Two cabinets of a laboratory machine are built as separate welded frames and bolted together. This is the low member on each side of that joint, and one design must serve both cabinets.

- It fits between the frame's front and rear rails, 508 mm apart.
- The floor sheet lies 40 mm above its underside. In one cabinet a 40 mm square post stands on it, 391 mm from the front.
- Two M8 x 50 bolts join it to its opposite number, 74 and 434 mm from the front and 20 mm above the underside. Spacers 14 mm across and 34 mm long lie between.
- Heads and nuts are turned from under the floor sheets, with tools up to 19 mm across.
- Each bolt is tightened to 10 kN. If one cabinet's feet hang clear, a bolt also sees 250 N across and 200 N along.
- We need 60 a year.

The bolt length decides how this joint works. Of 50 mm, the spacer takes 34 and the nut 6.8, which leaves about 9 mm for both members. The bolt can therefore pass through only one wall of each.

The rail is 40 x 40 x 2 mm tube in S235, sawn to 508 mm. On the side facing the other cabinet it has two 9 mm holes for the M8 bolts. Opposite each is a 20 mm hole, through which the head or nut and its 19 mm tool go in. The head bears on the inside of the wall and the spacer on its outside, so the tube itself is not squeezed flat. The nut's chamfered face may be only 11.6 mm across, so the wall under it sees up to 10,000/(π/4 x (11.6² - 9²)) = 238 MPa. That is just over its yield of 235 MPa, but the wall is held between nut and spacer, and handbooks allow S235 at least 260 MPa under a nut.

The holes lie 74 mm from either end. Turned end for end, the same rail fits the other cabinet. The open holes also let air out while the ends are welded shut.

The part in CadQuery (millimetres):

```python
"""Low link rail. X runs from one end along its axis, 20 mm above the underside; +Y faces the other cabinet."""

import cadquery as cq

DEPTH = 620
TUBE = 40
TUBE_WALL = 2
TUBE_R = 4
INSET = 16
CROSS_L = DEPTH - 2 * (INSET + TUBE)
TIE_Y = (130, 490)
ACCESS_D = 20
CLEAR = {3: 3.4, 4: 4.5, 5: 5.5, 6: 6.6, 8: 9}

CROSS_Y = INSET + TUBE

length = CROSS_L
holes = [(y - CROSS_Y, 0) for y in TIE_Y]

bore = (
    cq.Workplane("YZ")
    .rect(TUBE - 2 * TUBE_WALL, TUBE - 2 * TUBE_WALL)
    .extrude(length)
    .edges("|X")
    .fillet(TUBE_R - TUBE_WALL)
)
tube = (
    cq.Workplane("YZ")
    .rect(TUBE, TUBE)
    .extrude(length)
    .edges("|X")
    .fillet(TUBE_R)
    .cut(bore)
)

# Bolts bear on the inside of one wall and are reached through the other.
bolts = (
    cq.Workplane("XZ", origin=(0, TUBE / 2, 0))
    .pushPoints(holes)
    .circle(CLEAR[8] / 2)
    .extrude(2 * TUBE_WALL)
)
access = (
    cq.Workplane("XZ", origin=(0, -TUBE / 2, 0))
    .pushPoints(holes)
    .circle(ACCESS_D / 2)
    .extrude(-2 * TUBE_WALL)
)

result = tube.cut(bolts).cut(access)
```
